Design the lower shell of a classroom robot, 200 a year. Datum: middle of its underside, front at -y. It holds:
- Four servos, cases 23.2x12.5x22, flanges 32.4x2.5. Shafts at y ±34, z 12.5; case centres y ±28.3; flanges' outer faces x ±33.5. Each drops in with its wheel on (inner face x ±44.25), onto a foam pad, under a clamp screwed at x ±26.5, z 18.75, 29.1 apart.
- Battery holder 97x25x12.5, open downward: back at z 13.5, screws at y ±28. Its hatch has M3 screws at x ±18.5.
- Circuit board at z 21.5, screws at (±6.5, -46) and (0, -19.5).
- Leads of the servos, which run along under the board and are tied at x ±13.7, y 13 with 1.8 mm cable ties. The battery holder's lead comes up at the rear, with its plug on.
- Slide switch in the rear wall, z 19.5, screws 15 apart.
- Upper body, 78x98, lower edge at z 26.5, screwed from below at x ±34.5, pressed down with 50 N.
- Three trim bars in front, z 14.5.

Everything stands on one floor and most of it drops in from above, so this is an open tub, printed in PLA floor down. At 200 a year a mould would not pay.

It is 85 mm wide, which leaves 1.75 mm to each wheel. The walls are 2.5 mm thick and thicken to a 3.2 mm rim, 78.6 x 98.6 mm inside, which centres the body with 0.3 mm a side. The body's 50 N goes into four filled corners and two square columns, whose shafts take the screws from below.

Each servo gets two ribs under its case, slots for its flange and a notch in the wall, open upward so that the wheel can stay on. The ribs end 0.25 mm below the case, so the foam pad carries it and the ribs catch it under a knock.

The battery well runs along the middle with 1.6 mm walls. Its roof ties the two halves together and carries the board's posts. The well is the one place that needs support in the print.

The part in CadQuery (millimetres):

```python
"""Tub. Origin: middle of the underside."""

import cadquery as cq

TYRE_D = 60
WHEELBASE = 68
AXLE_Y, AXLE_Z = WHEELBASE / 2, TYRE_D / 2
WHEELS = {  # side, end
    "front left": (1, -1),
    "front right": (-1, -1),
    "rear left": (1, 1),
    "rear right": (-1, 1),
}
LAYER, PUSH, PLAY, LEAD_IN, MOUTH = 0.25, 0.2, 0.4, 0.5, 0.3
PILOT_22 = 1.8
CLEAR_29 = 3.3
CLEAR_M2 = 2.4
SHORT_PILOT = 6
LONG_PILOT = 8.5
POST_W, HEAD_SEAT_D = 5.5, 4.6  # for the 2 and 2.2 mm screws
TUB_Z, TUB_W, TUB_L, TUB_H, TUB_R = 17.5, 85, 105, 29.5, 8
RIM = 3.2  # it centres the body, with 0.3 of play all round
TUB_WALL, FLOOR = 2.5, 1.5  # below the rim
TAB_W, TAB_H, TAB_R = 19, 6, 2
TRIM_W = 3
TRIM_PITCH = 5.4
TRIM_Z = 32
TRIM_SHORT = 12.5
TRIM_LONG = 15.5
TRIM_SUNK = 1.25
TRIM_GAP = 0.8
COLUMN_X, COLUMN_W, COLUMN_SHAFT, COLUMN_TOP = 34.5, 9.5, 6.2, 4  # body screws from below
PILLAR = 7  # the wall is filled across each corner, and the body stands on these four pillars
BODY_Z = 44
CASE_L = 23.2
CASE_W = 12.5
CASE_H = 22
CASE_OFF = 5.7
FLANGE_T = 2.5
FLANGE_X = 33.5
TOWER_D = 11.8
PINION_D = 5.5
PINION_OFF = 6.3
CASE_Y = AXLE_Y - CASE_OFF
BED_PLAY = LAYER  # room for the case's tolerance, which the pad takes up
BED_Z, CLAMP_Z = AXLE_Z - CASE_W / 2 - BED_PLAY, AXLE_Z + CASE_W / 2
CLAMP_X = 26.5
CLAMP_PITCH = CASE_L + 2 * PUSH + POST_W
BED_W, CHEEK_W = 2.5, 2.5  # a rib under each end of the case; two ribs of the wall that take the flange's thrust
HOLDER_L = 97
HOLDER_W = 25
HOLDER_PITCH = 56
HOLDER_TOP = 31
WELL_X, WELL_Y, WELL_WALL, WELL_ROOF, WELL_VENT = HOLDER_W / 2 + PLAY, HOLDER_L / 2 + PLAY, 1.6, 1.5, 6.5  # the holder's plug goes up through the vent
HATCH_SCREW_X = 18.5
HATCH_EAR = 10.5
INSERT_D, INSERT_L = 4, 4
KEEPER_D = 6.4
KEEPER_ROOM = 4
FENCE_FRONT, FENCE_REAR = -40, -15
CLEAT_Y, CLEAT_L, CLEAT_TOP, CLEAT_BAR = 13, 7, 37, 3.5
TIE_W = 1.8
SWITCH_Z = 37
SWITCH_PITCH = 15
SWITCH_KNOB = 3
SWITCH_TRAVEL = 3
SWITCH_SEAT = 0.5
CARRIER_Z = 39
CARRIER_HOLES = [(-6.5, -46), (6.5, -46), (0, -19.5)]
BASE = (True, True, False)
SIDES = (1, -1)


def block(origin, length, width, height):
    """A box that stands on its origin."""
    return cq.Workplane(origin=origin).box(length, width, height, centered=BASE)


def upside_down(tool):
    return tool.rotate((0, 0, 0), (1, 0, 0), 180)


def led_in_hole(d, depth):
    """The room of a hole with a chamfered mouth, from z = 0 along +z."""
    return (
        cq.Workplane("XZ")
        .polyline([(0, 0), (d / 2 + MOUTH, 0), (d / 2, MOUTH), (d / 2, depth), (0, depth)])
        .close()
        .revolve(360, (0, 0, 0), (0, 1, 0))
    )


def led_in_pocket(length, width, depth):
    """The room of a square pocket with a chamfered mouth, from z = 0 down."""
    mouth = (
        cq.Workplane(origin=(0, 0, -LEAD_IN))
        .rect(length, width)
        .workplane(offset=LEAD_IN)
        .rect(length + 2 * LEAD_IN, width + 2 * LEAD_IN)
        .loft(ruled=True)
    )
    return block((0, 0, -depth), length, width, depth).union(mouth)


def crossed_layers(span, d):
    """The room of two crossed layers that bridge a ceiling, at z = 0, round a hole."""
    return block((0, 0, 0), span, d, LAYER).union(block((0, 0, 0), d, d, 2 * LAYER))


inner_x, inner_y = TUB_W / 2 - TUB_WALL, TUB_L / 2 - TUB_WALL
axle, seat, deck = AXLE_Z - TUB_Z, BODY_Z - TUB_Z, CARRIER_Z - TUB_Z
well_top, duct, well_side = HOLDER_TOP - TUB_Z, HOLDER_TOP + WELL_ROOF - TUB_Z, WELL_X + WELL_WALL
bed, post_top = BED_Z - TUB_Z, CLAMP_Z - TUB_Z
room = (  # below the body's seat; the walls lean in at 45 degrees to carry the rim
    block((0, 0, FLOOR), 2 * inner_x, 2 * inner_y, seat - FLOOR)
    .edges("|Z")
    .chamfer(PILLAR)
    .faces(">Z")
    .edges()
    .chamfer(RIM - TUB_WALL)
)

tub = (
    block((0, 0, 0), TUB_W, TUB_L, TUB_H)
    .edges("|Z")
    .fillet(TUB_R)
    .faces("<Z")
    .edges()
    .chamfer(LEAD_IN)
)
tub = tub.cut(
    block((0, 0, seat), TUB_W - 2 * RIM, TUB_L - 2 * RIM, TUB_H).edges("|Z").fillet(TUB_R - RIM)
)
tub = tub.newObject(tub.faces(">Z").val().innerWires()[0].Edges()).chamfer(MOUTH)
tub = tub.cut(room)

# Front tab, and the recesses of the trim bars
tab = (
    cq.Workplane("XZ", origin=(0, -TUB_L / 2, TUB_H + TAB_H / 2))
    .rect(TAB_W, TAB_H)
    .extrude(MOUTH - RIM)
    .edges("|Y and >Z")
    .fillet(TAB_R)
)
bars = (
    cq.Workplane("XZ", origin=(0, -TUB_L / 2, TRIM_Z - TUB_Z + TRIM_GAP / 2 - PUSH))
    .slot2D(TRIM_LONG + TRIM_GAP, TRIM_W + PLAY, 90)
    .pushPoints([(-TRIM_PITCH, 0), (TRIM_PITCH, 0)])
    .slot2D(TRIM_SHORT + TRIM_GAP, TRIM_W + PLAY, 90)
    .extrude(-TRIM_SUNK)
)
tub = tub.union(tab).cut(bars)

# Servo cradles: a bed under each end of the case, a post and a cheek at each ear of the flange, and a notch in the wall for the gear tower and the clamp
inboard, flange_x, slot = CLAMP_X - POST_W / 2, FLANGE_X - FLANGE_T / 2, FLANGE_T + 2 * PUSH
pocket = CASE_L + 2 * PUSH
case_room = led_in_pocket(CASE_H, pocket, post_top - bed)
flange_room = led_in_pocket(slot, CLAMP_PITCH + POST_W, post_top - bed)
clamp_room = led_in_pocket(2 * RIM, pocket, TUB_H - post_top)
clamp_hole = upside_down(led_in_hole(PILOT_22, LONG_PILOT))
for side, end in WHEELS.values():
    case_y = end * CASE_Y
    height = post_top - FLOOR
    cradle = (
        block((side * (inboard + flange_x) / 2, case_y, FLOOR), flange_x - inboard, CLAMP_PITCH + POST_W, height)
        .union(block((side * (flange_x + inner_x) / 2, case_y, FLOOR), inner_x - flange_x, pocket + 2 * CHEEK_W, height))
        .cut(block((side * (inboard + inner_x) / 2, case_y, FLOOR), inner_x - inboard, pocket, height))
    )
    tub = (
        tub.union(cradle)
        .cut(case_room.translate((side * (inner_x - LEAD_IN - CASE_H / 2), case_y, post_top)))
        .cut(flange_room.translate((side * flange_x, case_y, post_top)))
    )
    for x in (flange_x, well_side + BED_W / 2):
        tub = tub.union(block((side * x, case_y, FLOOR), BED_W, pocket, bed - FLOOR))
    for k in SIDES:
        tub = tub.cut(clamp_hole.translate((side * CLAMP_X, case_y + k * CLAMP_PITCH / 2, post_top)))
    tower_notch = (
        cq.Workplane("YZ", origin=(side * TUB_W / 2, end * AXLE_Y, axle + TUB_H / 2))
        .slot2D(TUB_H + TOWER_D + 2 * PUSH, TOWER_D + 2 * PUSH, 90)
        .extrude(-side * RIM)
    )
    pinion_notch = (
        cq.Workplane("YZ", origin=(side * TUB_W / 2, end * (AXLE_Y - PINION_OFF / 2), axle + TUB_H / 2))
        .rect(PINION_OFF + PINION_D + 2 * PLAY, TUB_H + PINION_D + 2 * PLAY)
        .extrude(-side * RIM)
        .edges("|X")
        .fillet(PINION_D / 2)
    )
    tub = (
        tub.cut(tower_notch.union(pinion_notch))
        .cut(clamp_room.translate((side * inner_x, case_y, TUB_H)))
    )

# Columns of the body's two screws, each with a shaft for the screw's head and the driver
inside = COLUMN_X - COLUMN_W / 2
shaft = upside_down(led_in_pocket(COLUMN_SHAFT, COLUMN_SHAFT, seat - COLUMN_TOP))
for side in SIDES:
    ceiling = (side * COLUMN_X, 0, seat - COLUMN_TOP)
    tub = (
        tub.union(block((side * (inside + inner_x) / 2, 0, FLOOR), inner_x - inside, COLUMN_W, seat - FLOOR))
        .cut(shaft.translate((side * COLUMN_X, 0, 0)))
        .cut(cq.Workplane(origin=ceiling).circle(CLEAR_29 / 2).extrude(COLUMN_TOP))
        .cut(crossed_layers(COLUMN_SHAFT, CLEAR_29).translate(ceiling))
    )

# Battery well, open to the hatch; its roof ties the tub's halves together and takes the holder's screws
tub = tub.union(block((0, 0, FLOOR), 2 * well_side, 2 * inner_y, duct - FLOOR))
for k in SIDES:
    place = (0, k * HOLDER_PITCH / 2, well_top)
    tub = (
        tub.union(block(place, POST_W, POST_W, SHORT_PILOT + 1))
        .cut(led_in_hole(PILOT_22, SHORT_PILOT).translate(place))
    )
tub = (
    tub.cut(upside_down(led_in_pocket(2 * WELL_X, 2 * WELL_Y, well_top)))
    .cut(block((0, WELL_Y - WELL_VENT / 2, well_top), 2 * WELL_X, WELL_VENT, WELL_ROOF))
)

# Bosses of the hatch: room for a screw's washer, then the insert
for k in SIDES:
    x = k * HATCH_SCREW_X
    tub = (
        tub.union(block((x, 0, FLOOR), HATCH_EAR, HATCH_EAR, KEEPER_ROOM + INSERT_L + 3 - FLOOR))
        .cut(cq.Workplane(origin=(x, 0, 0)).circle(KEEPER_D / 2 + MOUTH).extrude(KEEPER_ROOM))
        .cut(cq.Workplane(origin=(x, 0, 0)).circle(INSERT_D / 2).extrude(KEEPER_ROOM + INSERT_L + 2))
        .cut(crossed_layers(KEEPER_D, INSERT_D).translate((x, 0, KEEPER_ROOM)))
    )

# Fences of the leads, on which the carrier rests too, and a cleat for each tie
for side in SIDES:
    x = side * (WELL_X + WELL_WALL / 2)
    tub = (
        tub.union(block((x, (FENCE_FRONT + FENCE_REAR) / 2, duct), WELL_WALL, FENCE_REAR - FENCE_FRONT, deck - duct))
        .union(block((x, CLEAT_Y, duct), WELL_WALL, CLEAT_L, CLEAT_TOP - TUB_Z - duct))
        .cut(block((x, CLEAT_Y, duct), WELL_WALL, TIE_W + 2 * PLAY, CLEAT_TOP - CLEAT_BAR - TUB_Z - duct))
    )

# Posts of the carrier; the front pair runs into the wall
for x, y in CARRIER_HOLES:
    tub = tub.union(block((x, y, duct), POST_W, POST_W, deck - duct))
for x, _ in CARRIER_HOLES[:2]:
    tub = tub.union(block((x, -inner_y + TUB_WALL / 2, duct), POST_W, TUB_WALL, deck - duct))
carrier_hole = upside_down(led_in_hole(PILOT_22, SHORT_PILOT))
for x, y in CARRIER_HOLES:
    tub = tub.cut(carrier_hole.translate((x, y, deck)))

# Window and screw holes of the switch
switch = cq.Workplane("XZ", origin=(0, TUB_L / 2, SWITCH_Z - TUB_Z))
screws = [(k * SWITCH_PITCH / 2, 0) for k in SIDES]
tub = (
    tub.cut(switch.rect(SWITCH_KNOB + SWITCH_TRAVEL + 2 * PLAY, SWITCH_KNOB + 2 * PLAY).extrude(TUB_WALL))
    .cut(
        cq.Workplane("XZ", origin=(0, TUB_L / 2, SWITCH_Z - TUB_Z))
        .pushPoints(screws)
        .circle(CLEAR_M2 / 2)
        .extrude(TUB_WALL)
    )
    .cut(
        cq.Workplane("XZ", origin=(0, TUB_L / 2, SWITCH_Z - TUB_Z))
        .pushPoints(screws)
        .circle(HEAD_SEAT_D / 2)
        .extrude(SWITCH_SEAT)
    )
)

result = tub
```
